A hollow pedestal on a robot's back carries its camera head, 9 kg with its centre up to 400 above the datum. The robot brakes at 1 m/s² and stands on slopes of 15°. I need its left and right walls.

Datum: the pedestal's centre and the roof it stands over; y runs fore and aft. Outer faces are at 96 from the centre, and the outline has its corners at y ±85. From there the outline turns in by 30° to removable 2 mm covers at front and back. The covers lie flush on these slanted faces and are held by M4 screws at heights 22, 106 and 190, 18 along the slant. A 6 mm foot plate lies inside at 3.3 to 9.3, and a 6 mm frame at 206 to 212. The foot has an opening 140 square, in which stands the lip, 134 square, of a lidded hatch in the roof; electronics lie below.

Rain that seeps in must drain at the bottom. 200 a year.

Across a slope the head pushes sideways with 9 × 9.81 × sin 15° = 23 N. At 0.4 m that is 9 N m, or some 48 N up and down in walls 192 mm apart. Strength is no issue; the wall needs straight edges and good threads.

I laser cut it from 2 mm 5052-H32, bend it twice by 30°, and weld it to foot and frame. The slanted flanges are set 2 mm under the outline, so the covers come flush. That puts the bends at y ±81. They run to 32 mm along the slant, which leaves 14 mm beyond each screw.

Three 5.4 mm holes in each flange take M4 clinch nuts, since 2 mm of sheet holds under three turns of thread.

The wall is 211 mm high and starts 1 mm above the roof. Water falls through the 3 mm slot between the foot and the hatch's lip, and runs out through that gap. The piece is symmetrical, so one part serves both sides.

CAD program (CadQuery, mm):

```python
"""Pedestal side. Its flanges lie under the covers and carry their clinch nuts. What seeps in at these laps falls between the foot and the hatch's lip and runs out under the wall."""

import math
import cadquery as cq

CLINCH = {3: (4.2, 6.3, 1.5), 4: (5.4, 7.9, 2), 5: (6.4, 8.7, 2), 6: (8.7, 11, 4)}  # shank, body, height
PEDESTAL_HALF = 96
PEDESTAL_SIDE = 85
PEDESTAL_ANGLE = 30
PEDESTAL_T, PEDESTAL_H = 2, 212
COVER_SCREW_IN, COVER_SCREWS_Z = 18, (22, 106, 190)
DRAIN_GAP = 1


def bevel(i, j, along, under=0):
    """A point on the pedestal's bevel in the quarter (i, j), so far from the side and so far under the outside."""
    a = math.radians(PEDESTAL_ANGLE)
    return (i * (PEDESTAL_HALF - along * math.sin(a) - under * math.cos(a)), j * (PEDESTAL_SIDE + along * math.cos(a) - under * math.sin(a)))


def bevel_way(i, j):
    """Square into that bevel."""
    a = math.radians(PEDESTAL_ANGLE)
    return (-i * math.cos(a), -j * math.sin(a), 0)


t = PEDESTAL_T
knee = PEDESTAL_SIDE - t / math.sin(math.radians(PEDESTAL_ANGLE))


def bend(j, r, angle):
    """A point on the bend at the knee on side j, at radius r and so many degrees round from the wall."""
    a = math.radians(angle)
    centre_y = knee - 2 * t * math.tan(math.radians(PEDESTAL_ANGLE / 2))
    return (PEDESTAL_HALF - 2 * t + r * math.cos(a), j * (centre_y + r * math.sin(a)))


side = (
    cq.Workplane("XY", origin=(0, 0, DRAIN_GAP))
    # outside face, bends of radius 2 t
    .moveTo(*bevel(1, -1, 32, t))
    .lineTo(*bend(-1, 2 * t, PEDESTAL_ANGLE))
    .threePointArc(bend(-1, 2 * t, PEDESTAL_ANGLE / 2), bend(-1, 2 * t, 0))
    .lineTo(*bend(1, 2 * t, 0))
    .threePointArc(bend(1, 2 * t, PEDESTAL_ANGLE / 2), bend(1, 2 * t, PEDESTAL_ANGLE))
    .lineTo(*bevel(1, 1, 32, t))
    # inside face, bends of radius t
    .lineTo(*bevel(1, 1, 32, 2 * t))
    .lineTo(*bend(1, t, PEDESTAL_ANGLE))
    .threePointArc(bend(1, t, PEDESTAL_ANGLE / 2), bend(1, t, 0))
    .lineTo(*bend(-1, t, 0))
    .threePointArc(bend(-1, t, PEDESTAL_ANGLE / 2), bend(-1, t, PEDESTAL_ANGLE))
    .lineTo(*bevel(1, -1, 32, 2 * t))
    .close()
    .extrude(PEDESTAL_H - DRAIN_GAP)
)

# clinch nut holes for the cover screws
for j in (1, -1):
    flange = cq.Plane(origin=(*bevel(1, j, COVER_SCREW_IN, t), 0), xDir=(0, 0, 1), normal=bevel_way(1, j))
    holes = (
        cq.Workplane(flange)
        .pushPoints([(z, 0) for z in COVER_SCREWS_Z])
        .circle(CLINCH[4][0] / 2)
        .extrude(t)
    )
    side = side.cut(holes)

result = side
```
